Under the left wing of a drone hangs a boom, and between the two is an uneven gap that needs closing against the wind. The boom's top is flat there, 300 mm long and 41 wide. Datum is the middle of the front bolt pair, on the boom's centre line, x aft. The flat runs from x -40 to 260. The gap is 7.2 mm at x -39, 3.5 at x 0, 3.7 at x 15, then grows evenly to 7.7 at x 259. It also narrows outboard by 0.5 mm across the width. Metal spacers of 10 mm stand at x 0 and 172, 14 mm to each side, and take all the bolt load. Cables come up through 11 mm holes at x 95 and 135, 13 mm inboard, and at x 120, 13 mm outboard. Only air loads reach this piece. 120 a year.

This is a filler with a flat bottom and a top that copies the wing: curved near the nose, then a shallow wedge that also leans sideways. Sintered PA12 gives that shape without a mould.

The outline is 298 x 42 mm with 18 mm corners, so it covers the boom's flat, with a lip of less than 1 mm along each side, and ends in round, clean edges. I leave 0.1 mm below for the glue to the boom, and 0.1 mm under the wing, which must still come off.

The spacers pass through 10.25 mm holes, so they locate the piece but put no bolt load into it. The cable holes are 13 mm, a little wider than those in the boom, so that no edge rubs the cables. With only air to resist, the middle can be open: two windows 32 mm wide, 74 and 71 mm long, save weight and leave a 5 mm rim along each side.

CAD program (build123d, mm):

```python
"""Left boom saddle. It fills the wedge between the boom's seat and the wing.

X counts aft from the aircraft's nose, with the front bolt pair at 740; Z counts up from the boom's axis, with the flat at 16.
The piece is drawn for the right boom, Y outboard, and mirrored at the end, so that Y then points inboard.
"""

import math
from build123d import *

LEFT, RIGHT = SIDES = (-1, 1)
BOND = 0.1  # bond line between cut faces
SKIN_BOND = 0.18  # under a formed skin, whose inner face is not exact
SEAM = SKIN_BOND / 2  # each half of a shell ends so far from the parting
SLOT = 0.25  # play of a spacer in its hole
WING_AT = (1011, 104.15, 231.5)
INCIDENCE, ANHEDRAL = 1.35, 0.75
ROOT_CHORD, TIP_CHORD, PANEL = 335, 290, 1440
UPPER_SKIN, LOWER_SKIN = 0.7, 0.5
WING_UNDER = 0.04  # slope of the flat underside of a section like Clark Y
HARDPOINT_X = (740, 912)
BOOM_Y, BOOM_Z = 560, 201
BOOM_SEAT = 16
SEAT_X, SEAT_WIDE = (700, 1000), 42
LEAD_HOLE = 11
BOLT_Y = 14
SPACER_D = 10
CABLE_Y = 13
BOOM_PORTS = [(835, -CABLE_Y), (875, -CABLE_Y), (860, CABLE_Y)]  # front phases, rear phases, tail leads


def closed(*runs):
    """A wire of splines through runs of points, with straight lines between them."""
    runs, edges = [[Vector(p) for p in run] for run in runs], []
    for run, following in zip(runs, runs[1:] + runs[:1]):
        if len(run) > 1:
            edges.append(Edge.make_spline(run))
        if (run[-1] - following[0]).length > 1e-6:
            edges.append(Edge.make_line(run[-1], following[0]))
    return Wire(edges)


def wing_top(s, chord):
    return SEAM + chord * math.sqrt(s) * (1 - s) * (0.215 + 0.17 * s - 0.15 * s * s) + (UPPER_SKIN + SEAM) * s


def wing_bottom(s, chord):
    return SEAM + (WING_UNDER * chord * (1 - s) + LOWER_SKIN + SEAM) * math.sqrt(1 - max(1 - s / 0.2, 0) ** 3)


def foil(height, chord, wall=0, to=1.0, count=22):
    """Points (from the nose, height) of one surface as far as the part to of the chord, wall inside it."""
    points = [(wall, SEAM)]
    for k in range(1, count + 1):
        s = to * (k / count) ** 2
        rise = (height(s + 1e-6, chord) - height(s - 1e-6, chord)) / (2e-6 * chord)
        lean = math.hypot(1, rise)
        points.append((s * chord + wall * rise / lean, height(s, chord) - wall / lean) if k < count else (s * chord, height(s, chord) - wall * lean))
    return points


def chord_at(y):
    return ROOT_CHORD + (TIP_CHORD - ROOT_CHORD) * y / PANEL


def wing_line(y, up, wall=0, short=0):
    """Points (x, z) of the wing's upper (1) or lower (-1) surface at y, ending short of the trailing edge."""
    chord = chord_at(y)
    return [(u - chord, up * v) for u, v in foil(wing_top if up > 0 else wing_bottom, chord, wall, 1 - short / chord)]


def wing_outline(y, top, bottom, short):
    """The wing's section at y as two runs of (x, z), inside walls top and bottom."""
    upper, lower = wing_line(y, 1, top, short), wing_line(y, -1, bottom, short)
    nose = (upper[0][0], 0)
    return [nose, *upper[1:]], [*lower[:1:-1], nose]


WING = Pos(*WING_AT) * Rot(-ANHEDRAL, 0, 0) * Rot(0, INCIDENCE, 0)
BOOM = Pos(0, BOOM_Y, BOOM_Z)
BOOM_BOLTS = [(x, v * BOLT_Y) for x in HARDPOINT_X for v in (-1, 1)]


def handed(part, side):
    return part if side > 0 else mirror(part, Plane.XZ)


def window(x0, x1, y0, y1, corner=0):
    """An opening in the sketch that is being drawn."""
    with Locations(((x0 + x1) / 2, (y0 + y1) / 2)):
        if corner:
            RectangleRounded(abs(x1 - x0), abs(y1 - y0), corner, mode=Mode.SUBTRACT)
        else:
            Rectangle(abs(x1 - x0), abs(y1 - y0), mode=Mode.SUBTRACT)


def holes(points, d):
    with Locations(*points):
        Circle(d / 2, mode=Mode.SUBTRACT)


side = LEFT

wing = Solid.make_loft([closed(*[[(x, y, z) for x, z in run] for run in wing_outline(y, -BOND, -BOND, 0)]) for y in (400, 510)], True)
with BuildPart() as saddle:
    with BuildSketch(Plane.XY.offset(BOOM_SEAT + BOND)):
        with Locations((sum(SEAT_X) / 2, 0)):
            RectangleRounded(SEAT_X[1] - SEAT_X[0] - 2, SEAT_WIDE, 18)
        for x0, x1 in ((750, 824), (922, 993)):
            window(x0, x1, -16, 16, 14)
        holes(BOOM_BOLTS, SPACER_D + SLOT)
        holes(BOOM_PORTS, LEAD_HOLE + 2)
    extrude(amount=9)
    add(wing.moved(BOOM.inverse() * WING), mode=Mode.SUBTRACT)

result = handed(saddle.part, side)
```
